- Carries a drone's front left motor and leg, and folds 121° anticlockwise. 30,000 a year.
- Datum: hinge axis at the arm's underside; x to the rotor at 82.5, z up.
- Hinge: fork gap 11.2; post 4.2 to 4.4 mm, with an 8.25 mm spigot from z 9.7. A fixed peg, 45° wide at 270° when open, spans radius 5.35 to 7.45, down to z 8.3.
- Inside: a 6.6 mm spring, 6.3 long, 24 N; on it at z 7.4 an 8.2 mm cam, keyed to the arm at 100° and 280° by 1.6 mm keys out to radius 5.1.
- Open, the arm points 37.5° forward of sideways. The body's side, 6.7 inboard of the axis, can stop it 7.7 to 9.3 ahead.
- Motor: 18 mm can, seat z 6.2, four M2 screws on a 12 mm circle.
- Leg: a 20.2 mm flange with its top at z −1.5, held by two 1.4 mm screws at y ±7.7 from the rotor's axis.
- Inside too: six thin wires and a 13 × 6.4 mm lamp board.
- Loads: thrust 2.5 N; 16 N on the motor or by hand; 10 N sideways at the leg's sole, z −27.3.

Wires must be laid in, not threaded, so the arm is an ABS channel open below, moulded without slides. It is 10.6 mm wide and 11 mm high, with walls of 1.1 mm. The edges beside the groove in its top are thicker, 2 to 2.9 mm, and may show sink marks. Open, it would twist under the leg's 10 N, so five ribs on each wall are there to key into a cover.

The motor stands on a 1.4 mm seat in a 22.8 mm pod. Screw bosses and three ribs beneath carry the leg's load to that seat.

The knuckle holds a barrel for spring and cam, with two keyways. Wires pass round it and leave through a gap 5.4 mm high. The arc slot for the peg stops the folded arm, and a deck under it spreads the load into the beam.

For the open stop a heel meets the body. A hand's 16 N at 82.5 mm puts about 155 N on it at 8.5 mm; the slot runs 2° past, so the peg stays free there.

The model, in CadQuery:

```python
"""Front left arm."""

import math
import cadquery as cq

THIN = 1.1
DRAFT = 0.8
LEAST_DRAFT = 0.55
PILOT = 1.1  # for 1.4 mm thread-forming screws
LEAD_IN, MARK = 0.3, 0.2  # chamfers on posts and bores; the depth of the marks that pair blade, hub and arm
FRONT = dict(angle=-37.5, length=82.5, fold=121, knuckle=7.6, peg=270, past=2)
ARM_H, ARM_HALF = 11, 5.3
POD_R, POD_TOP, POD_LOW = 11.4, 9.2, -2.8
SEAT, SEAT_T, RECESS_D = 6.2, 1.4, 19.2
CAP_SCREW_Y = 7.7
LEG_RIBS = (0, 145, -145)
COVER_SCREW = 17
LED_BACK = 25
CUP_TOP, LED_BOARD_T = 2.4, 0.8
SHEAR_RIB = (2, 0.8)
SHEAR_RIBS, RIB_FROM, RIB_BACK = 5, 12, 14.5  # ribs on a wall: their number, the first from the hinge, the last from the rotor
POST_D = 4.4
BARREL_D = 10.4
SPRING_BORE = 7
CAM_BORE = 8.5
CAM_KEY_W = 1.6
CAM_KEY_R = 5.1
CAM_PLAY = 0.2
CAM_FLOOR = 6.4
LOBE_AT = 100
PEG_IN, PEG_ARC, PEG_DEEP = 5.35, 45, 2.7
HEEL = [(-5, -2.5), (-6.74, -4.6), (-6.74, -9.3), (-5.6, -9.9), (3.4, -6.7), (0, 0)]  # from the hinge, along the body's axes: x out to the left, y aft
MOTOR_PCD = 12
MARK_W = 0.5


def tan(degrees):
    return math.tan(math.radians(degrees))


def rect(a0, a1, b0, b1):
    return [(a0, b0), (a1, b0), (a1, b1), (a0, b1)]


def inset(points, by):
    """The outline with each side moved inward."""
    ring = [cq.Vector(x, y, 0) for x, y in points]
    sides = list(zip(ring, ring[1:] + ring[:1]))
    way = math.copysign(1, sum(a.cross(b).z for a, b in sides))
    normals = [cq.Vector(0, 0, way).cross((b - a).normalized()) for a, b in sides]
    moved = [p + (m + n) * (by / (1 + m.dot(n))) for p, m, n in zip(ring, normals[-1:] + normals, normals)]
    return [(p.x, p.y) for p in moved]


def ruled(sections):
    """A straight loft through outlines in space, whose flat sides are true planes."""
    rings = [[cq.Vector(*p) for p in points] for points in sections]
    faces = [cq.Face.makeFromWires(cq.Wire.makePolygon(ring, close=True)) for ring in (rings[0], rings[-1])]
    for low, high in zip(rings, rings[1:]):
        for a, b, c, d in zip(low, low[1:] + low[:1], high[1:] + high[:1], high):
            if abs((b - a).cross(d - a).normalized().dot(c - a)) < 1e-8:
                faces.append(cq.Face.makeFromWires(cq.Wire.makePolygon([a, b, c, d], close=True)))
            else:
                faces.append(cq.Face.makeRuledSurface(cq.Edge.makeLine(a, b), cq.Edge.makeLine(d, c)))
    return cq.Workplane(obj=cq.Solid.makeSolid(cq.Shell.makeShell(faces)).fix())


def prism(points, start, end, draft=DRAFT):
    """The outline at start, narrowing by the draft toward end."""
    far = inset(points, abs(end - start) * tan(draft))
    return ruled([[(x, y, start) for x, y in points], [(x, y, end) for x, y in far]])


def cone(at, d, start, end, draft=DRAFT):
    """Diameter d at start, narrowing by the draft toward end."""
    h = abs(end - start)
    base, way = cq.Vector(*at, start), cq.Vector(0, 0, math.copysign(1, end - start))
    return cq.Workplane(obj=cq.Solid.makeCone(d / 2, d / 2 - h * tan(draft), h, base, way))


def pilot(at, start, end):
    """Cored hole for a thread-forming screw."""
    return cone(at, PILOT + abs(end - start) * tan(LEAST_DRAFT), start, end, LEAST_DRAFT)


def turned(profile, angle=360):
    """An (r, z) outline revolved about z."""
    return cq.Workplane("XZ").polyline(profile).close().revolve(angle, (0, 0, 0), (0, 1, 0))


def sector(r0, r1, a0, a1, z0, z1):
    """Part of a ring about z, from angle a0 to a1."""
    return turned(rect(r0, r1, z0, z1), a1 - a0).rotate((0, 0, 0), (0, 0, 1), a0)


def beam_section(x, half, low, top, wide, high):
    """Across the arm at x: half width, underside, top, and the width and height of the bevel on its upper edges."""
    side = [(half - low * tan(DRAFT), low), (half - (top - high) * tan(DRAFT), top - high), (half - wide - top * tan(DRAFT), top)]
    return [(x, y, z) for y, z in side] + [(x, -y, z) for y, z in reversed(side)]


end, r = FRONT["length"], FRONT["knuckle"]
rotor = (end, 0)
rows = [(3, 6.4, 0, ARM_H, 0.3, 0.3), (9, ARM_HALF, 0, ARM_H, 0.3, 0.3), (end - 24, ARM_HALF, 0, ARM_H, 0.3, 0.3), (end - 19, ARM_HALF, POD_LOW, ARM_H, 0.3, 0.3),
        (end - 16, 5.5, POD_LOW, ARM_H, 0.3, 0.3), (end - 11.5, 6.2, POD_LOW, 9.1, 0.4, 0.4), (end - 7.5, 7.8, POD_LOW, 8.9, 0.6, 0.6)]
groove = (13.5, end - 29, 2.9, 3)  # from, to, half width, depth
cap_seat = POD_LOW + 1.3
ceiling = ARM_H - THIN
seat_low = SEAT - SEAT_T

pod = cone(rotor, 2 * POD_R, POD_LOW, POD_TOP).faces(">Z").edges().fillet(1.2)
part = ruled([beam_section(*row) for row in rows]).union(pod).union(cone((0, 0), 2 * r, 0, ARM_H))

# the heel that meets the body when the arm is open
part = part.union(prism(HEEL, 0, ARM_H).rotate((0, 0, 0), (0, 0, 1), -FRONT["angle"]))
part = part.cut(cone((1, -8.9), 1.7, 0, ARM_H - 2))  # cored

# Wire channel, open below, with the ribs that key into the cover
channel = ruled([*(beam_section(x, half - THIN, -4, ceiling, 0.3, 0.3) for x, half, *_ in rows[:5]),
                 beam_section(end - 11.2, 5, -4, 7.6, 0.3, 2)])
pitch = (end - RIB_BACK - RIB_FROM) / (SHEAR_RIBS - 1)
for k in range(SHEAR_RIBS):
    x = RIB_FROM + k * pitch
    for side in (1, -1):
        outline = rect(x - SHEAR_RIB[0] / 2, x + SHEAR_RIB[0] / 2, side * (ARM_HALF - THIN - SHEAR_RIB[1]), side * ARM_HALF)
        channel = channel.cut(prism(outline, 0, ARM_H, -LEAST_DRAFT))
part = part.cut(channel)
part = part.cut(prism(rect(end - 12, end - 7, -4.95, 4.95), -4, seat_low))
part = part.cut(cone(rotor, 2 * (POD_R - THIN), POD_LOW, seat_low))
part = part.union(prism(rect(groove[0] - THIN, groove[1] + THIN, -groove[2] - THIN - 0.5, groove[2] + THIN + 0.5), ceiling + 0.1, ceiling - groove[3]))
part = part.cut(prism(rect(groove[0], groove[1], -groove[2], groove[2]), ARM_H, ARM_H - groove[3], 12))

# Two bars across x for what turns anticlockwise
mark = cq.Workplane("XY", origin=(groove[1] - 3.4, 0, ARM_H - groove[3])).rarray(3 - MARK_W, 1, 2, 1).rect(MARK_W, 3).extrude(MARK)
part = part.union(mark)

# Motor seat: four M2 holes on the 12 mm circle of a 1406 motor, the shaft's clip, the leads
seat = cq.Workplane("XY", origin=(end, 0, seat_low))
part = (
    part.cut(cone(rotor, RECESS_D, POD_TOP, SEAT))
    .cut(seat.polarArray(MOTOR_PCD / 2, 45, 360, 4).circle(1.1).extrude(SEAT_T))
    .cut(seat.circle(2.5).extrude(SEAT_T))
    .cut(seat.center(-7.25, 0).rect(3.7, 4).extrude(SEAT_T))
)

# Knuckle: the wires' way out below and the stop slot above
part = part.cut(cone((0, 0), 2 * (r - 1), 0, ceiling, LEAST_DRAFT))
part = part.cut(sector(5.5, r + 1, 95, 230, 0, 5.4))
part = part.union(cone((0, 0), BARREL_D - 0.2, 0, ARM_H - 0.5, -LEAST_DRAFT))
first = FRONT["peg"] - PEG_ARC / 2 - FRONT["fold"]
last = FRONT["peg"] + PEG_ARC / 2 + FRONT["past"]
floor = ARM_H - PEG_DEEP - 0.2

# A deck under the slot runs out into the beam and takes the stop's load to both of its walls
part = part.union(cq.Workplane("XY", origin=(0, 0, floor - THIN)).circle(r - 0.5).extrude(ceiling + 0.1 - (floor - THIN)))
deck = [*((x, half, floor - THIN) for x, half, *_ in rows[:2]), (13, ARM_HALF, ceiling - 0.3)]
part = part.union(ruled([[(x, y, z) for y, z in rect(0.55 - half, half - 0.55, low, ceiling + 0.05)] for x, half, low in deck]))
for y in (-2.4, 0, 2.4):  # cored, so that the top doesn't sink
    part = part.cut(prism(rect(BARREL_D / 2 + 0.1, 8.8, y - 0.7, y + 0.7), floor - THIN, ceiling))
for turn in (LOBE_AT, LOBE_AT + 180):  # the keyways' floors
    key_floor = prism(rect(BARREL_D / 2 - 0.6, r - 0.7, -1.9, 1.9), floor - THIN + 0.1, CAM_FLOOR - 0.9)
    part = part.union(key_floor.rotate((0, 0, 0), (0, 0, 1), turn))
key_r, key_half = CAM_KEY_R + CAM_PLAY, (CAM_KEY_W + CAM_PLAY) / 2
keyway = prism(rect(-key_r, key_r, -key_half, key_half), CAM_FLOOR, ARM_H + 0.1, -LEAST_DRAFT)
part = part.cut(keyway.rotate((0, 0, 0), (0, 0, 1), LOBE_AT))
part = part.cut(turned([(0, 0), (POST_D / 2, 0), (POST_D / 2, THIN - 0.2), (POST_D / 2 + 0.2, THIN), (SPRING_BORE / 2, THIN), (SPRING_BORE / 2 + 0.06, CAM_FLOOR), (CAM_BORE / 2 - 0.045, CAM_FLOOR),
                        (CAM_BORE / 2, ARM_H - LEAD_IN), (CAM_BORE / 2 + LEAD_IN, ARM_H), (0, ARM_H)]))
part = part.cut(sector(PEG_IN - 0.15, r + 0.1, first, last, floor, ARM_H))

# Bosses for the cover and for the leg's flange, which caps the pod
for x, tip, root in ((COVER_SCREW, CUP_TOP, ceiling + 0.1 - groove[3]), (end - LED_BACK, CUP_TOP + LED_BOARD_T, ceiling + 0.1)):
    part = part.union(cone((x, 0), 3, tip, root, -DRAFT)).cut(pilot((x, 0), tip, 6.9))
for side in (1, -1):
    at = (end, side * CAP_SCREW_Y)
    part = part.union(cone(at, 2.9, cap_seat, seat_low + 0.1, -LEAST_DRAFT))
    part = part.union(prism(rect(end - 0.6, end + 0.6, side * 8.5, side * 10.6), cap_seat, seat_low + 0.1, -LEAST_DRAFT))
    part = part.cut(pilot(at, cap_seat, cap_seat + 4.6))

# ribs on both sides of its screws take the leg's load to the motor seat
rib = prism(rect(8.7, 10.6, -0.6, 0.6), cap_seat, seat_low + 0.1, -LEAST_DRAFT)
for turn in LEG_RIBS:
    part = part.union(rib.rotate((0, 0, 0), (0, 0, 1), turn).translate((end, 0, 0)))

result = part
```
